- A thumb wheel on the side of a camera handle; it turns a rotary encoder.
- Datum: the encoder's axis, z outward from the wheel's inner edge.
- Encoder shaft: 6 mm, ending at z = 9.1. From z = 2.1 it has a flat 1.5 mm from the axis. Its fixed bush, 7 mm across, ends at z = 0.6.
- Handle: a fixed boss 14 mm across ends below z = −0.6; the flank lies at z = −1.4 or lower.
- A separate round cap, 23.4 mm across and 1.5 mm thick, hides the shaft. Its inner face lies at z = 9.8.
- Turned endlessly by a thumb, which should feel where the wheel stands.
- Yearly need: 60,000.

ABS is stiff enough for a thumb and bonds well to shaft and cap. The wheel is injection moulded as a hollow cup, because a solid 30 mm disc would sink and cool slowly. The skirt is 1.6 mm thick and the web 1.4 mm.

The hub starts at z = 2.8, clear of the fixed bush. Its D-shaped bore is 6.18 mm wide at the mouth and tapers slightly, so it centres on the shaft as it goes on. The flat carries the torque, and the bond only keeps the wheel from coming off.

The cap drops into a 23.5 mm seat. A nub, 2 mm wide and 0.5 mm above the rim, tells the thumb the wheel's position. The gate lies at the skirt's inner edge, next to the handle.

CAD program (CadQuery, mm):

```python
"""Wheel."""

import math
import cadquery as cq

WHEEL_D = 30
WHEEL_T = 11.3
WHEEL_CAP_D = 23.4
WHEEL_CAP_T = 1.5

r, seat = WHEEL_D / 2, WHEEL_T - WHEEL_CAP_T
wheel = (
    cq.Workplane("XZ")
    .polyline([
        (0, 2.8), (4.4, 2.8), (4.5, seat - 1.4), (r - 2.4, seat - 1.4), (r - 1.6, seat - 2.2), (r - 1.4, 0), (r + 0.2, 0), (r, WHEEL_T - 1.8), (r - 1.2, WHEEL_T),
        (WHEEL_CAP_D / 2 + 0.6, WHEEL_T), (WHEEL_CAP_D / 2 + 0.6, seat + 0.4), (WHEEL_CAP_D / 2 + 0.05, seat + 0.4), (WHEEL_CAP_D / 2 + 0.05, seat), (0, seat),
    ])
    .close()
    .revolve(360, (0, 0, 0), (0, 1, 0))
)

# index nub
nub = (
    cq.Workplane("XY", origin=(0, 0, WHEEL_T - 1.8))
    .center(0, r - 1.3)
    .rect(2, 2.2)
    .extrude(2.3)
    .rotate((0, 0, 0), (0, 0, 1), -42)
)
wheel = wheel.union(nub)

# for the encoder's 6 mm D-shaft
shaft_r, flat = 6.18 / 2, 1.59
half_flat = math.sqrt(shaft_r**2 - flat**2)
bore = (
    cq.Workplane("XY", origin=(0, 0, 2.8))
    .moveTo(-half_flat, flat)
    .threePointArc((0, -shaft_r), (half_flat, flat))
    .close()
    .extrude(WHEEL_T - 2.8, taper=0.5)
)
wheel = wheel.cut(bore)

result = wheel
```
